A breaker's moving-contact carrier swings 20 degrees between two of these side members, 3,000 a year, each on a 7.9 mm pivot pin that is the datum for sizes behind and above it with the contacts closed. Each joins a 7.8 mm spindle 52 mm behind and 20 below, a 7.9 mm lift pin 103 behind and level, a crossbar end 14 mm long and 8 high centred 129.5 behind and 2 below, and a brace end 6 mm long and 15 high centred 26 behind and 8.5 above; between these bars' shoulders and the pivot's bush there is 3.3 mm. It must stop 1.2 degrees past closed on a fixed insulating beam, whose top is 17 mm below the pivot from 10.5 to 35.5 mm behind, with 14 mm of creepage to a screw in the beam's end at 23 mm, and a fault pulls it backwards with 1.6 kN.

Everything here lies in one plane and only 3.3 mm is free, so the arm is a flat plate of 3 mm S355, laser-cut without a press tool. One shape serves both sides. At the pivot pin, 1.6 kN gives a bearing pressure of 1,600 / (7.9 × 3) = 68 MPa.

The three round holes are 8 mm; those for spindle and lift pin are reamed in line after welding, so the pins pass freely. The slots for crossbar and brace have 0.2 mm of play, and the plate is welded against the bars' shoulders. An ear rises round the brace slot and leaves about 3.4 mm of steel there.

A heel on the lower edge is the end stop. Its flat is cut 1.2 degrees off the arm's line, so it meets the beam squarely. It starts about 9 mm behind the beam's middle, and the edge ahead of it is relieved, which lengthens the creepage path to the end screw. Zinc plating follows the joining.

The part in FreeCAD (millimetres):

```python
"""Arm. Its heel meets the front beam only 1.2 degrees beyond the closed position, and keeps 14 of creepage to the beam's end screw."""

import math

import FreeCAD as App
import Part
from FreeCAD import Vector

PIN_HOLE = 8
BRAZE_PLAY = 0.2
PLATE_T = 3
BAR_T = 15
LOWER_Z = 35
BEAM_H = 20
BEAMS = [(132, LOWER_Z + BAR_T + BEAM_H / 2), (202, LOWER_Z - BEAM_H / 2)]
PIVOT = (109, 87)
OVERRUN = 1.2
CARRIER_L = 142
ARM_TOP = 8
ARM_FOOT = -10
CROSSBAR_BACK, CROSSBAR_W, CROSSBAR_T, SHOULDER = (136.5, -2), 17, 8, 1
BRACE_TOP, BRACE_T, BRACE_H, WEB = (26, 16), 6, 17, 3.5
LIFT_PIN_AT, SPINDLE_AT, LOBE = (103, 0), (52, -20), 9
HEEL = [(5, 4), (7.5, 0), (15, 0)]  # from the middle of the front beam's top face, at the end stop


def turned(point, angle, origin=(0, 0)):
    """A point of a frame that stands at origin, turned by angle; a corner radius goes with it."""
    c, s = math.cos(math.radians(angle)), math.sin(math.radians(angle))
    return (origin[0] + point[0] * c - point[1] * s, origin[1] + point[0] * s + point[1] * c, *point[2:])


def less(a, b):
    return (a[0] - b[0], a[1] - b[1])


SIDES = (-1, 1)
LOWER_TOP = LOWER_Z + BAR_T
EAR_FRONT, EAR_BACK = (BRACE_TOP[0] + s * (BRACE_T / 2 + WEB) for s in SIDES)
EAR_TOP = BRACE_TOP[1] + WEB


def outline(corners):
    """A face from corners (u, v, radius)."""
    points = [Vector(0, u, v) for u, v, radius in corners]
    arcs = []
    for i, point in enumerate(points):
        radius = corners[i][2]
        back = (points[i - 1] - point).normalize()
        ahead = (points[(i + 1) % len(points)] - point).normalize()
        half = back.getAngle(ahead) / 2
        reach = radius / math.tan(half)
        middle = point + (back + ahead).normalize() * (radius / math.sin(half) - radius)
        arcs.append((point + back * reach, middle, point + ahead * reach))
    edges = []
    for i, (start, middle, end) in enumerate(arcs):
        edges.append(Part.Arc(start, middle, end).toShape())
        edges.append(Part.LineSegment(end, arcs[(i + 1) % len(arcs)][0]).toShape())
    return Part.Face(Part.Wire(edges))


def plate(corners, holes, slots=(), thickness=PLATE_T):
    """A flat piece across x, with holes (place, diameter) and slots for bars (place, length, height)."""
    part = outline(corners).extrude(Vector(thickness, 0, 0))
    for (u, v), diameter in holes:
        part = part.cut(Part.makeCylinder(diameter / 2, thickness + 2, Vector(-1, u, v), Vector(1, 0, 0)))
    for (u, v), length, height in slots:
        length, height = length + BRAZE_PLAY, height + BRAZE_PLAY
        part = part.cut(Part.makeBox(thickness + 2, length, height, Vector(-1, u - length / 2, v - height / 2)))
    return part


def crossbar_slot(steps):
    width = CROSSBAR_W - steps * SHOULDER
    return less(CROSSBAR_BACK, (width / 2, 0)), width, CROSSBAR_T


def brace_slot(steps):
    height = BRACE_H - steps * SHOULDER
    return less(BRACE_TOP, (0, height / 2)), BRACE_T, height


u, v = SPINDLE_AT
middle, top = less((BEAMS[0][0], LOWER_TOP + BEAM_H), PIVOT)
heel = [turned((middle + reach, top + rise, 3), OVERRUN) for reach, rise in HEEL]
corners = [(-LOBE, LOBE, 8), (-LOBE, -LOBE, 8), *heel, (u - LOBE, v - LOBE, 8),
           (u + LOBE, v - LOBE, 8), (u + 32, ARM_FOOT, 10), (CARRIER_L, ARM_FOOT, 5), (CARRIER_L, ARM_TOP, 5),
           (u, ARM_TOP, 10), (EAR_BACK, EAR_TOP, 4), (EAR_FRONT, EAR_TOP, 4)]

result = plate(corners, [(place, PIN_HOLE) for place in ((0, 0), SPINDLE_AT, LIFT_PIN_AT)], [crossbar_slot(3), brace_slot(2)])
Part.show(result)
```
